Door for the battery box on a toy robot's back. It stays shut in play and charging, and opens only with a tool.

Datum: centre of the box's rim, 52 x 49, corners 3.5, wall 1.5. Right is as seen from behind.
- Top edge: two eyes, 15 either side, 10.3 wide, 1.5 high, 3.3 proud of the rim. Each has an upright slot 6.3 wide, reaching 1.8 out from the rim.
- M2 insert 7.6 below; screw M2 x 6, head 4 x 1.6.
- Power button, 5.7 across, 17.4 below.
- USB-C socket, 8.9 x 3.2, 11.6 right, 17.4 below, its mouth 0.3 inside the rim. Plug mouldings up to 12.35 x 6.5 must seat.
- Charge lamp 6 right, 10.8 below.
- Cell 42 x 25, 9.1 above, 0.5 inside the rim, with leads across it.

At most 5 mm deep outside the rim; 20 N presses; 100,000 a year.

With eyes at the top and one insert below, the door hooks in tilted and needs a single screw. I mould it in ABS in a plain two-plate mould, since hooks, pockets and holes all draw straight out.

It is 3.5 deep with a 1.5 skin, which leaves 2.5 over the cell for its leads. The hooks are 6 wide, 1.5 thick and 2 high, with 0.15 a side in their slots. Each stands in a notch of 10.6 that takes the eye, on a pad 12 wide. Lips at the two sides locate it and leave the cell's width free.

The screw bears on a floor 1.4 thick, so its head lies 0.5 below the surface. The plug's pocket is 13 x 7.2 outside and still 12.8 x 7 at its floor, which lies level with the socket's mouth to within 0.1, so a plug goes fully home. The button's hole is 6, the lamp's 2. The outer edge is rounded by 2.6 for small hands.

CAD program (CadQuery, mm):

```python
"""Battery door. Hooked in at the top and screwed below. It stays shut in use: the button, the charge socket and the charge lamp come through it.
Drawn in its place on the robot: the centre of the box's rim is at x 0, y 48, z 61.6. y points out of the box, z up, and right as seen from behind is -x."""

import math
import cadquery as cq

THIN = 1.5  # the box's wall, the door's skin and its hooks
DRAFT, RIB_DRAFT = 1.0, 0.6  # degrees, on walls; on ribs, bosses and bores
PLAY = 0.15  # a side, between mouldings
CLEAR_D = 2.4
WELL_D, WELL_OUT, WELL_FLOOR = 4.7, 7.1, 1.4
BOARD_T = 1.2
PACK, PACK_Z = (52, 49, 3.5), 61.6
PACK_FLOOR_Y, PACK_RIM_Y, PACK_BACK_Y = 35, 48, 51.5
PACK_INSIDE_Y = PACK_FLOOR_Y + THIN
DOOR_SCREW_Z = 54
HOOK_X = 15
HOOK = (6, THIN, 2)
HOOK_PAD = (12, 2)
HOOK_EYE, PACK_TOP = (10.3, 3.3), PACK_Z + PACK[1] / 2  # the backpack's eyes for them: width, and reach past the rim
CELL = (42, 10, 25)
POWER_TOP_Y = PACK_INSIDE_Y + BOARD_T
BUTTON_Z = 44.2
BUTTON_HOLE_D = 6
USB_X = -11.6
USB_H = 10
USB_MOUTH = (8.34, 2.56, 6.2)
USB_POCKET = (13, 7.2)
LAMP = (-6, 50.8)
LAMP_D = 2


def slope(degrees):
    return math.tan(math.radians(degrees))


def post(y, d, length, draft=RIB_DRAFT):
    """A boss or bore on the screw's axis, d across at its tip, which widens with draft along y."""
    return cq.Solid.makeCone(d / 2, d / 2 + length * slope(draft), length, cq.Vector(0, y, DOOR_SCREW_Z), cq.Vector(0, 1, 0))


def facing(y, x=0, z=0):
    """A workplane across y, drawn in x and z; its normal is -y."""
    return cq.Workplane("XZ", origin=(x, y, z))


def ribs(z, width, height, length, draft=RIB_DRAFT):
    """A rib or slot at each hook, width x height at the rim, which widens with draft along y."""
    grow = 2 * length * slope(draft)
    return (
        facing(PACK_RIM_Y + length, z=z)
        .pushPoints([(-HOOK_X, 0), (HOOK_X, 0)])
        .rect(width + grow, height + grow)
        .extrude(length, taper=draft)
    )


def rounded(width, height, radius):
    return cq.Sketch().rect(width, height).vertices().fillet(radius)


def pack_outline(y, inset=0.0):
    outline = rounded(PACK[0] - 2 * inset, PACK[1] - 2 * inset, PACK[2] - inset)
    return facing(y, z=PACK_Z).placeSketch(outline)


def usb_pocket(more, floor_y):
    """The door's pocket for a charging plug, or what is that much wider."""
    outline = rounded(USB_POCKET[0] + 2 * more, USB_POCKET[1] + 2 * more, 2 + more)
    return facing(PACK_BACK_Y, USB_X, BUTTON_Z).placeSketch(outline).extrude(PACK_BACK_Y - floor_y, taper=DRAFT)


depth, floor = PACK_BACK_Y - PACK_RIM_Y, POWER_TOP_Y + USB_H - 0.1

door = pack_outline(PACK_RIM_Y).extrude(-depth, taper=DRAFT).faces(">Y").edges().fillet(2.6)

# lip, at both ends
lip = (
    pack_outline(PACK_RIM_Y, THIN + PLAY)
    .extrude(1.2)
    .cut(cq.Workplane(origin=(0, PACK_RIM_Y - 1, PACK_Z)).box(CELL[0] + 1, 2, 200))
)
door = door.union(lip).cut(pack_outline(PACK_RIM_Y - 1.2, THIN + PLAY + 1.1).extrude(THIN - depth - 1.2))

# each hook stands in a notch that takes the backpack's eye
(width, thick, height), foot = HOOK, PACK_TOP - HOOK[2]
hooks = (
    facing(PACK_RIM_Y + thick, z=(foot - 0.5 + PACK_TOP) / 2)
    .pushPoints([(-HOOK_X, 0), (HOOK_X, 0)])
    .rect(width, height + 0.5)
    .extrude(thick)
)
door = (
    door.union(ribs(foot - HOOK_PAD[1] / 2, *HOOK_PAD, depth - THIN))
    .cut(ribs(PACK_TOP, HOOK_EYE[0] + 2 * PLAY, 2 * height, depth, draft=DRAFT))
    .union(hooks)
)

# the screw's well: its tube from the seat outward, and the holes for head and shank
tube = post(PACK_RIM_Y, WELL_OUT, depth - 1)
head = post(PACK_RIM_Y + WELL_FLOOR, WELL_D, depth - 1)
shank = facing(PACK_RIM_Y + 2, z=DOOR_SCREW_Z).circle(CLEAR_D / 2).extrude(4)
inside = facing(PACK_BACK_Y - 1, z=PACK_Z).rect(200, 200).extrude(PACK_BACK_Y - 1)
door = (
    door.union(tube)
    .union(usb_pocket(1.2, floor - 1.2).intersect(inside))
    .cut(head)
    .cut(shank)
    .cut(usb_pocket(0, floor))
)

door = (
    door.cut(facing(PACK_BACK_Y, z=BUTTON_Z).circle(BUTTON_HOLE_D / 2).extrude(THIN))
    .cut(facing(PACK_BACK_Y, *LAMP).circle(LAMP_D / 2).extrude(THIN))
    .cut(facing(floor, USB_X, BUTTON_Z).slot2D(USB_MOUTH[0] + 1.1, USB_MOUTH[1] + 1.1).extrude(1.2))
)

result = door
```
